In a slow-acting thermostat, this live strip presses one contact down onto another until a pin lifts it.

- Datum: the clamping stack's axis and the strip's clamped plane. The stack is 11 mm in diameter. A square tube, 7 mm across flats with 1.3 mm clipped corners, passes through.
- At 12 mm, an insulating rod 2 mm across passes down through the strip without touching it.
- At 18 mm, a contact rivet needs a 1.7 mm hole. With the contacts closed, the strip there lies 0.4 mm below the clamped plane.
- At 23.5 mm, the pin pushes up with as much as 0.5 N.
- Closed contact force: 0.15 to 0.6 N.
- It carries 0.83 A and must not take a set over years of cycling.
- Yearly quantity: 3,000.

The force is small and the travel large, so the strip must be thin and strong. Hard-rolled 301 stainless, 0.15 mm thick and 7.5 mm wide, gives roughly 0.5 N/mm at the contact. It needs no plating in damp air. Blanking leaves every spring alike.

The strip bends down 2 degrees at 6.5 mm, just outside the clamp. That puts the contact 11.5 x sin 2° = 0.4 mm low. The die sets the free strip further down, and this preset supplies the closing force.

A 4.5 mm hole leaves 1.25 mm round the rod. It is also the weakest section, with 3 mm of width left. The pin's 0.5 N acts 11.5 mm away, giving about 510 MPa, roughly half the yield of hard 301.

The strip ends 26 mm from the stack's axis, 2.5 mm past the pin, and is 31.5 mm long overall.

The model, in CadQuery:

```python
"""Upper contact spring. The soft blade: sprung down onto the lower contact, lifted by the push pin."""

from math import radians
import cadquery as cq

K = 0.38  # neutral line of a tight bend
TIP_AT = 12
CONTACT_AT = 18
ROOT_AT = 6.5
STACK_D = 11
TUBE_CORNER = 1.3
EYE = 7.2
BLADE_TILT, BLADE_BEND, TIP_HOLE, CLIP = 2, 1, 4.5, 0.9
UPPER_T, UPPER_L, UPPER_W = 0.15, 26, 7.5
SHANK_HOLE = 1.7


def eye(width, t):
    """The stack tube's square, with clipped corners."""
    return cq.Workplane("XY").rect(width, width).extrude(t).edges("|Z").chamfer(TUBE_CORNER)


UPPER_HOLES = [(TIP_AT, TIP_HOLE), (CONTACT_AT, SHANK_HOLE)]
t = UPPER_T
radius = BLADE_BEND

half = radians(BLADE_TILT) * (radius + K * t) / 2
bend_at = ROOT_AT - half

root = (
    cq.Workplane("XY")
    .circle(STACK_D / 2)
    .extrude(t)
    .union(cq.Workplane("XY").box(bend_at, UPPER_W, t, centered=(False, True, False)))
    .cut(eye(EYE, t))
)

bend = (
    cq.Workplane("YZ", origin=(bend_at, 0, 0))
    .center(0, t / 2)
    .rect(UPPER_W, t)
    .revolve(BLADE_TILT, (0, -radius - t / 2), (1, -radius - t / 2))
)

# The tongue starts where the bend does, then swings down about the bend's axis
tongue = (
    cq.Workplane("XY", origin=(bend_at, 0, 0))
    .box(UPPER_L - ROOT_AT - half, UPPER_W, t, centered=(False, True, False))
    .edges("|Z and >X")
    .chamfer(CLIP)
)
for at, d in UPPER_HOLES:
    tongue = tongue.cut(
        cq.Workplane("XY", origin=(at - 2 * half, 0, 0)).circle(d / 2).extrude(t)
    )
tongue = tongue.rotate((bend_at, 0, -radius), (bend_at, 1, -radius), BLADE_TILT)

result = root.union(bend).union(tongue)
```
